- Job: the floor of a driverless forklift's rear body; it carries the steered drive unit.
- Datum: steering axis, top face; y rearward, mm.
- Neighbours it joins: bulkhead at y = -275; side plates at x = ±355 back to y = -55; below, a skirt out to x = ±388 and y = 250, corner radius 130.
- Slewing ring on top: 344 across, eight M10 on a 316 circle. The drive unit enters from above within a 282 circle.
- Steering servo: two 20 mm spigots, 5 long, with M12 screws at (±85, 195). Gear centres: 171 ±0.15.
- Tiller support: M10 at (±262, ±28).
- Castors below: M10, 80 x 90 apart, around (±280, 45).
- Ballast rods: M16 at (±215, 185) and (±290, 105).
- Hoses and cables drop behind the bulkhead.
- A scanner screw below (44, 210) needs driver access.
- Loads: 13 kN up at the wheel, 3.1 kN traction at the floor, 283 below.
- 150 a year, indoors.

The gears settle how this plate is made. Its outline and openings are flame-cut from 30 mm S355 and its threads drilled in a jig. Welding would then pull any finished seat out of place. So the ring's seat, 344.1 mm across and 3 deep, and the two 20 mm spigot seats, 6 deep, are milled in one set-up after welding. That holds the 171 mm gear centres.

The bore is 288 mm: the drive unit passes with 3 mm all round, and a 28 mm land remains under the ring. The wheel pushes the ring up off the deck, so its screws work in tension: 13 kN / 8 = 1.6 kN each, plus about 1.4 kN from traction. They have 27 mm of plate below the seat to thread into.

The outline steps from ±355 to ±388 mm behind the side plates, to meet the skirt. A 450 x 50 mm slot passes hoses and cables, and an 18 mm hole admits the screwdriver.

CAD program (build123d, mm):

```python
"""Deck. The origin is on the steering axis at the underside; the brief's datum, the top face, is at z = 30."""

import math
from build123d import *

WHEELBASE = 1500
BODY_X = 425
BULK_Y = 1185
BULK_T = 40
BULK_BACK = BULK_Y + BULK_T
CHEEK_T = 70
CHEEK_END = 1445
DECK_T = 30
SEAT_DEPTH = 3
SKIRT_X = 388
TAIL = 250
TAIL_R = 130
WAIST = CHEEK_END - WHEELBASE
SCANNER_EARS = [(-25, -44), (25, 44)]
TAIL_SCANNER_Y = 235
CASTER_X = 280
CASTER_Y = 45
CASTER_BOLTS = (80, 90)
WEIGHT_RODS = [(215, 185), (290, 105)]
SLEW_D = 344
SLEW_PCD = 316
DECK_BORE = 288
PILLARS = [(-85, 195), (85, 195)]
PILLAR_SEAT = (20, 6)
BRIDGE_FEET = [(x, y) for x in (-262, 262) for y in (-28, 28)]
SIDES = (1, -1)
WAY = {"x": Vector(1, 0, 0), "y": Vector(0, 1, 0), "z": Vector(0, 0, 1)}
CUT = Mode.SUBTRACT


def across(axis, at):
    return {"x": Plane.YZ.offset(at), "y": Plane.XZ.offset(-at), "z": Plane.XY.offset(at)}[axis]


def outline(axis, at, corners):
    """A polygon; a third number at a corner is its radius."""
    with BuildSketch(across(axis, at)) as sketch:
        Polygon(*[c[:2] for c in corners], align=None)
        for u, v, radius in (c for c in corners if len(c) > 2 and c[2]):
            fillet(sketch.vertices().sort_by_distance((u, v, 0))[0], radius)
    return sketch.sketch


def circles(axis, at, centres, d):
    with BuildSketch(across(axis, at)) as sketch:
        with Locations(*centres):
            Circle(d / 2)
    return sketch.sketch


def prism(axis, corners, start, end, mode=Mode.ADD):
    extrude(outline(axis, start, corners), end - start, dir=WAY[axis], mode=mode)


def bosses(axis, centres, d, start, end, mode=Mode.ADD):
    extrude(circles(axis, start, centres, d), end - start, dir=WAY[axis], mode=mode)


def holes(axis, centres, d, start, end):
    bosses(axis, centres, d, start, end, CUT)


def cones(axis, centres, d0, d1, start, end):
    """Countersinks, lead-in chamfers and drill points."""
    with Locations(*[Plane(across(axis, start).from_local_coords(c), z_dir=WAY[axis] * (end - start)) for c in centres]):
        Cone(d0 / 2, d1 / 2, abs(end - start), align=(Align.CENTER, Align.CENTER, Align.MIN), mode=CUT)


def rect(u0, u1, v0, v1, radius=0):
    return [(u0, v0, radius), (u1, v0, radius), (u1, v1, radius), (u0, v1, radius)]


def mirrored(half):
    return [*half, *((-u, *rest) for u, *rest in reversed(half) if u)]


def grid(pitches, centre=(0, 0)):
    return [(centre[0] + i * pitches[0] / 2, centre[1] + j * pitches[1] / 2) for i in (-1, 1) for j in (-1, 1)]


def polar(radius, degrees):
    return radius * math.cos(math.radians(degrees)), radius * math.sin(math.radians(degrees))


def circle_of(count, pcd, first=0):
    return [polar(pcd / 2, first + 360 * k / count) for k in range(count)]


TAIL_EARS = [(-v, TAIL_SCANNER_Y + u) for u, v in SCANNER_EARS]
SLEW_SEAT_D, DECK_ACCESS_D = SLEW_D + 0.1, 18


def deck_blank():
    inner, front = BODY_X - CHEEK_T, BULK_BACK - WHEELBASE
    with BuildPart() as blank:
        prism("z", mirrored([(inner, front), (inner, WAIST), (SKIRT_X, WAIST), (SKIRT_X, TAIL, TAIL_R)]), 0, DECK_T)
        holes("z", [(0, 0)], DECK_BORE, 0, DECK_T)
        prism("z", rect(-160, 290, front + 35, front + 85, 24), 0, DECK_T, CUT)
        holes("z", circle_of(8, SLEW_PCD, 22.5) + BRIDGE_FEET, 10, 0, DECK_T)
        holes("z", [p for side in SIDES for p in grid(CASTER_BOLTS, (side * CASTER_X, CASTER_Y))], 10, 0, DECK_T)
        holes("z", PILLARS, 12, 0, DECK_T)
        holes("z", mirrored(WEIGHT_RODS), 16, 0, DECK_T)
        holes("z", TAIL_EARS[:1], DECK_ACCESS_D, 0, DECK_T)  # for the driver, to the tail scanner's inner screw
    return blank.part


(seat, deep), blank = PILLAR_SEAT, deck_blank()
with BuildPart() as deck:
    add(blank)
    holes("z", [(0, 0)], SLEW_SEAT_D, DECK_T - SEAT_DEPTH, DECK_T)
    holes("z", PILLARS, seat, DECK_T - deep, DECK_T)
    cones("z", [(0, 0)], SLEW_SEAT_D + 1, SLEW_SEAT_D, DECK_T, DECK_T - 0.5)
    cones("z", PILLARS, seat + 1, seat, DECK_T, DECK_T - 0.5)

result = deck.part
```
